A toy kitten's ears glow blue from a lamp at their root. You design the rear half of the right ear.

Datum: the head's centre projected on the ear's seam plane; y outward, z up, x back from the seam.

- Front half: its outline in the seam passes close to (y, z) = (18, 43), (26, 50), (33, 55), (42, 57), (48, 45), (48, 31) and (43, 15). It has sockets 2.5 mm across and 2 deep at (36, 42), and 1.6 mm across and 1.5 deep at (40.3, 52.6).
- Helmet: a ball of 47 mm radius, centred at x = -11. The ear must sit close on it.
- Lamp: 3 mm, shining outward from the helmet at x = 2.2, z = 34.6. Its light must reach the whole ear.
- The front half is fixed to the helmet; this half hangs on the front one. Nothing may come off at a 70 N pull or in an 850 mm drop.
- 100,000 a year.

The ear has to glow and survive drops, so I choose clear tinted PC, injection moulded. It is tougher than clear polystyrene or acrylic.

The half is a hollow shell with a 1.3 mm wall, and it draws straight off the seam. Its root is left open, because the lamp stands 2.2 mm behind the seam and shines in there. A closed root would put another wall in front of it. The root's edge follows a ball of 47.2 mm radius, which leaves 0.2 mm to the helmet.

Two pins locate it on the front half: 2.4 mm across and 1.8 mm long at the middle, 1.5 mm across and 1.3 mm long near the tip. Two pins stop it from turning, and their different sizes match the sockets. Each stands on a post that runs to the back wall. The pins only locate. The rim is bonded to the front half, and that bond takes the pull.

The part in CadQuery (millimetres):

```python
"""Ear back right."""

import math
import cadquery as cq

THIN_WALL = 1.3
PAST = 2.5  # a sculpted skin runs this far past its parting plane
PLAY = 0.2
HELMET_R = 47
EAR_Y, EAR_POST, EAR_TIP_PIN = 11, (36, 42), (40.3, 52.6)
EAR = [(11, 37, 35, 6, 6, 2.4, 2.4), (18, 43.5, 43.5, 15, 6, 2.4, 2.4), (26, 50.8, 48.2, 31, 5.6, 2.4, 2.4),
       (33.5, 55.8, 48.2, 45, 4.6, 2.3, 2.3), (42.5, 57.3, 42.5, 57.3, -PAST, 2, 2)]


def tan(degrees):
    return math.tan(math.radians(degrees))


def polar(radius, degrees):
    return radius * math.cos(math.radians(degrees)), radius * math.sin(math.radians(degrees))


def rod(at, *steps):
    """A round shape along x at (y, z), through steps (x, diameter)."""
    profile = [(steps[0][0], 0), *((x, d / 2) for x, d in steps), (steps[-1][0], 0)]
    return cq.Workplane("XY", origin=(0, *at)).polyline(profile).close().revolve(360, (0, 0), (1, 0))


def drafted(d, start, end, draft):
    """The two steps of a boss or bore that is d across at its start and widens toward its end."""
    return (start, d), (end, d + 2 * abs(end - start) * tan(draft))


def ball(radius, at=(0, 0, 0)):
    """A sphere with its seam on the far side of the parting plane."""
    return cq.Workplane(cq.Plane(at, xDir=(-1, 0, 0), normal=(0, *polar(1, 170)))).sphere(radius)


def row_at(rows, share):
    """The row that lies at a share of the way along a smooth curve through all rows; the last row is the tip."""
    beyond = [*rows[-2][2:4], *rows[-2][:2], -rows[-2][4] - 2 * PAST, *rows[-2][5:]]
    rows = [[2 * a - b for a, b in zip(*rows[:2])], *rows, beyond]
    steps = [math.dist(a[:4], b[:4]) for a, b in zip(rows, rows[1:])]
    run = [sum(steps[1:k]) for k in range(1, len(steps))]
    k = min(max(sum(r <= share * run[-1] for r in run), 1), len(run) - 1)
    t, (g, h, i) = (share * run[-1] - run[k - 1]) / steps[k], steps[k - 1:k + 2]
    row = []
    for a, b, c, d in zip(*rows[k - 1:k + 3]):
        p, q = ((b - a) / g * h + (c - b) / h * g) / (g + h), ((c - b) / h * i + (d - c) / i * h) / (h + i)
        row.append((1 + 2 * t) * (1 - t) ** 2 * b + t * (1 - t) ** 2 * h * p + t * t * (3 - 2 * t) * c + t * t * (t - 1) * h * q)
    return row


def arch(row, count=14):
    """Points at even steps over one section, a superellipse whose sides lean in for draft."""
    y0, z0, y1, z1, depth, full0, full1 = row
    fine = []
    for k in range(121):
        (c, s), n = polar(1, 1.5 * k), full0 if k < 60 else full1
        r = (abs(c) ** n + abs(s) ** n) ** (-1 / n)
        across = (1 - r * c * (1 - 0.05 * r * s)) / 2
        fine.append(cq.Vector((depth + PAST) * r * s - PAST, y0 + (y1 - y0) * across, z0 + (z1 - z0) * across))
    lengths = [(b - a).Length for a, b in zip(fine, fine[1:])]
    run = [sum(lengths[:k]) for k in range(len(fine))]
    points = [fine[0]]
    for k in range(1, count):
        s = run[-1] * k / count
        i = sum(r <= s for r in run) - 1
        points.append(fine[i] + (fine[i + 1] - fine[i]) * ((s - run[i]) / lengths[i]))
    return [*points, fine[-1]]


def section(points):
    """A closed wire: a spline over the arch and a straight line back along its foot."""
    return cq.Wire.assembleEdges([
        cq.Edge.makeSpline(points, parameters=list(range(15))),
        cq.Edge.makeLine(points[-1], points[0]),
    ])


def skin(rows, inset=0, count=26):
    """The lofted surface of a half shell on the +x side, or the surface that lies an inset within it."""
    if inset:
        face = skin(rows)
        u0, u1, v0, v1 = face._uvBounds()
        way = inset if face.normalAt((u0 + u1) / 2, (v0 + v1) / 2)[0].x < 0 else -inset
        grid = []
        for v in range(count + 1):
            points = []
            for u in range(15):
                normal, point = face.normalAt(u0 + (u1 - u0) * u / 14, v0 + (v1 - v0) * v / count)
                points.append(point + normal * way)
            grid.append(points)
    else:
        grid = [arch(row_at(rows, 0.992 * k / count)) for k in range(count + 1)]
    shell = cq.Solid.makeLoft([section(points) for points in grid])
    return max(shell.Faces(), key=lambda f: f.Area())


def ear_body(inset=0):
    """A half ear with its depth along x; y runs outward from the head's middle.

    With an inset it reaches past the parting plane."""
    y0, z0, y1, z1 = row_at(EAR, 0.06)[:4]
    start = -0.4 * inset
    room = (
        cq.Workplane("YZ", origin=(start, 0, 0))
        .polyline([(2 * y0 - y1, 2 * z0 - z1), (2 * y1 - y0, 2 * z1 - z0), (90, 90)])
        .close()
        .extrude(20 - start)
    )
    halves = room.val().split(skin(EAR, inset)).Solids()
    return cq.Workplane(obj=min(halves, key=lambda s: s.Volume()))


def make_ear_back_right():
    room = (
        ear_body(THIN_WALL)
        .cut(rod(EAR_POST, *drafted(3.6, 0, 8, 2)))
        .cut(rod(EAR_TIP_PIN, *drafted(2.4, 0, 8, 2)))
    )
    return (
        ear_body()
        .cut(room)
        .cut(ball(HELMET_R + PLAY, (-EAR_Y, 0, 0)))
        .union(rod(EAR_POST, (-1.8, 2), (-1.5, 2.4), (0.5, 2.4)))
        .union(rod(EAR_TIP_PIN, (-1.3, 1.2), (-1, 1.5), (0.5, 1.5)))
    )


result = make_ear_back_right()
```
